A belt pulley on a gearbox's input shaft stands mostly above the deck of a tracked sprayer, and needs walls on its inner side and in front; a separate cover closes its top and outer side. Take as datum the shaft's axis where it leaves the gearbox's round 110 mm cover: the deck is 35.5 mm below, the 25 mm shaft runs outward, and the 167 mm pulley begins with its hub 7 mm out and ends 45 mm out. The other cover's top lies 103 mm above and its outer wall 64 mm out; the box ends 129 mm behind, at a tank's tunnel, and the deck is open under the inner wall from 118 mm ahead to 110 mm behind. For service the gearbox moves 30 mm forward and then drops, with its shaft; 300 are needed a year.

Two walls at a right angle come from one strip of 1.2 mm DC01, laser-cut and folded once: 250 mm along the pulley and 61 mm across its front, 139 mm high. The sheet bears no load but its own weight and a knock. It bridges the deck's opening, and is welded to the deck at both ends and to the other cover along its top.

The inner wall has to fit between gearbox and pulley. It stands 2 mm clear of the gearbox's cover and nearly 4 mm clear of the pulley's hub. The front wall leaves 37 mm ahead of the rim, room to slip the belt off.

A notch 59 mm wide and 50 mm high, open at the foot, lets the shaft move 30 mm forward and drop out, with 2 mm to spare. The gearbox's round cover closes almost all of it in use.

The model, in build123d:

```python
"""Pulley screen. The inner and front walls of the box round the travel belt's pulley. The transaxle's round cover closes its notch.
Places count from the machine's origin: x points backward, y outward along the shaft and z up. The brief's datum lies at (-685, 70, 440.5)."""

import math
from build123d import *

DECK_Z = 405
BAY_FRONT = -555
SKIN = 1.2
SPROCKET_X = -575
SPROCKET_Z = 250
RAIL = (50, 50, 3, 5)
RAIL_Y = 175
RAIL_IN = RAIL_Y - RAIL[0] / 2
SHAFT_D = 25
LEAN = 30
GEAR_PAIRS = ((66, 22), (51, 17), (48, 16))
GEAR_U = [sum(sum(pair) for pair in GEAR_PAIRS[:k]) for k in range(4)]
FLANK_HALF = 70
NOSE_GUARD_X = (-805, -457)
NOSE_GUARD_Y = (FLANK_HALF + 2, RAIL_IN - 1)
PULLEY_HOOD_Y = 134
PULLEY_HOOD_TOP = 545
DRAW_OUT = 30
X, Y, Z = Vector(1, 0, 0), Vector(0, 1, 0), Vector(0, 0, 1)


def sin(a):
    return math.sin(math.radians(a))


def cos(a):
    return math.cos(math.radians(a))


def tan(a):
    return math.tan(math.radians(a))


def at(x, y, z, way=Z, across=None):
    """The place at x, y, z whose own z points along way and whose own x along across."""
    return Location(Plane((x, y, z), x_dir=across or (Y if abs(way.X) > 0.9 else X), z_dir=way))


def on_case(u=0, v=0, y=0):
    """A place on the transaxle: u along its leaning case."""
    return at(SPROCKET_X, y, SPROCKET_Z, -Y, Vector(-sin(LEAN), 0, cos(LEAN))) * Pos(u, v, 0)


def straight(a, b):
    return [Edge.make_line(a, b)] if (b - a).length > 1e-4 else []


def corners(points, off=0.0):
    """Edges beside the line through (x, y) or (x, y, radius), off to its left."""
    p = [Vector(*q[:2]) for q in points]
    ways = [(b - a).normalized() for a, b in zip(p, p[1:])]
    edges, last = [], p[0] + Z.cross(ways[0]) * off
    for k in range(1, len(p) - 1):
        a, b, r = ways[k - 1], ways[k], points[k][2]
        turn = math.copysign(1, a.cross(b).Z)
        centre = p[k] - a * r * tan(a.get_angle(b) / 2) + Z.cross(a) * r * turn
        arc = [centre - Z.cross(w) * (r * turn - off) for w in (a, (a + b).normalized(), b)]
        edges += straight(last, arc[0]) + [Edge.make_three_point_arc(*arc)]
        last = arc[2]
    return edges + straight(last, p[-1] + Z.cross(ways[-1]) * off)


def bent(points, t):
    """The section of a sheet of thickness t whose middle runs through (x, y) or (x, y, middle radius)."""
    left, right = corners(points, t / 2), corners(points, -t / 2)
    return Face(Wire(left + right + [Edge.make_line(left[0] @ 0, right[0] @ 0), Edge.make_line(left[-1] @ 1, right[-1] @ 1)]))


def block(x0, x1, y0, y1, z0, z1, r=0):
    box = Solid.make_box(x1 - x0, y1 - y0, z1 - z0, Plane((x0, y0, z0)))
    return box.fillet(r, box.edges()) if r else box


INPUT = on_case(GEAR_U[3]).position
SCREEN_LINE = [(BAY_FRONT - SKIN, NOSE_GUARD_Y[0] + SKIN / 2), (NOSE_GUARD_X[0] - SKIN / 2, NOSE_GUARD_Y[0] + SKIN / 2, 1.5 * SKIN), (NOSE_GUARD_X[0] - SKIN / 2, PULLEY_HOOD_Y - SKIN)]

with BuildPart() as screen:
    with BuildSketch(Plane.XY.offset(DECK_Z)):
        add(bent(SCREEN_LINE, SKIN))
    extrude(amount=PULLEY_HOOD_TOP - SKIN - DECK_Z, dir=Z)
    shaft = SHAFT_D / 2 + 2
    add(block(INPUT.X - DRAW_OUT - shaft, INPUT.X + shaft, 0, RAIL_IN, DECK_Z, INPUT.Z + shaft), mode=Mode.SUBTRACT)

result = screen.part
```
